- Interrupts the light beams of three slot sensors as the table of a linear axis passes them.
- Positions are from the table's centre, heights from the axis's mounting face.
- Fixed to a flat seat in the table's side, 16.4 mm wide and 2.5 mm deep, with two M2.5 threads 5 mm either side of the centre, at 69.5 high. The table's underside is at 65; the seat is open there and ends at 74.2, with 1.5 mm corner radii.
- Sensor slots are 5 mm wide, their middle 1.75 mm inside the table's side face. They are open at the top, at 63 high, with a floor at 54.5.
- At the start of the stroke, one beam lies 10.75 mm to each side of the centre, and both must be clear. At the far end, a beam lies 10.75 mm beyond the centre.
- Limits must switch before the buffers touch, 6 mm past each end.
- 600 a year.

This is a flat blade, so it is laser-cut from 1.5 mm stainless 304 and tumbled. On its seat it lies exactly in the middle of the sensor slots, with 1.75 mm of air at each side.

The blade's width sets the switching. Its half width must be under 10.75 mm, or a beam is already blocked at the start. It must be over 4.75 mm, or the limit switches only after the buffer is touched. I take 14 mm in all: each limit trips 3.75 mm past the end of the stroke, 2.25 mm before the buffer.

The tip reaches down to 56.5 mm, which puts 6.5 mm of blade in the slot and keeps 2 mm above its floor. Above the table's underside the flag widens to 16 mm. There it fits the seat with 0.2 mm at each side, and it leaves metal outside the two 2.9 mm holes. The holes' play on the M2.5 screws, 0.4 mm over 10 mm, lets the flag sit up to 2.3° crooked. That moves the tip, 13 mm below the screws, by less than 0.6 mm, so each limit still trips over 1.6 mm before the buffer.

The part in CadQuery (millimetres):

```python
"""Sensor flag, lying flat on the face that meets its seat (Z = 0).

X runs along the stroke from the table's centre; Y points up from the screws, 69.5 above the axis's mounting face.
"""

import cadquery as cq

CLEARANCE = {2.5: 2.9, 3: 3.4, 4: 4.5, 5: 5.5, 6: 6.6}
SHEET = 1.5
TABLE_UNDER = 65
FLAG_W = 16
FLAG_BLADE = 14
FLAG_Z = (56.5, 74)
FLAG_R = 2
FLAG_SCREW_X, FLAG_SCREW_Z = 5, 69.5
SIDES = (-1, 1)


def both_sides(half):
    return half + [(-x, y) for x, y in reversed(half)]


FLAG_OUTLINE = both_sides([
    (FLAG_BLADE / 2, FLAG_Z[0] - FLAG_SCREW_Z),
    (FLAG_BLADE / 2, TABLE_UNDER - 1 - FLAG_SCREW_Z),
    (FLAG_W / 2, TABLE_UNDER + 1 - FLAG_SCREW_Z),
    (FLAG_W / 2, FLAG_Z[1] - FLAG_SCREW_Z),
])
FLAG_HOLES = [(s * FLAG_SCREW_X, 0) for s in SIDES]

flag = (
    cq.Workplane("XY")
    .polyline(FLAG_OUTLINE)
    .close()
    .extrude(SHEET)
    .edges("|Z and <Y")
    .fillet(0.5)
    .edges("|Z and >Y")
    .fillet(FLAG_R)
    .faces(">Z")
    .workplane(origin=(0, 0, SHEET))
    .pushPoints(FLAG_HOLES)
    .hole(CLEARANCE[2.5])
)

result = flag
```
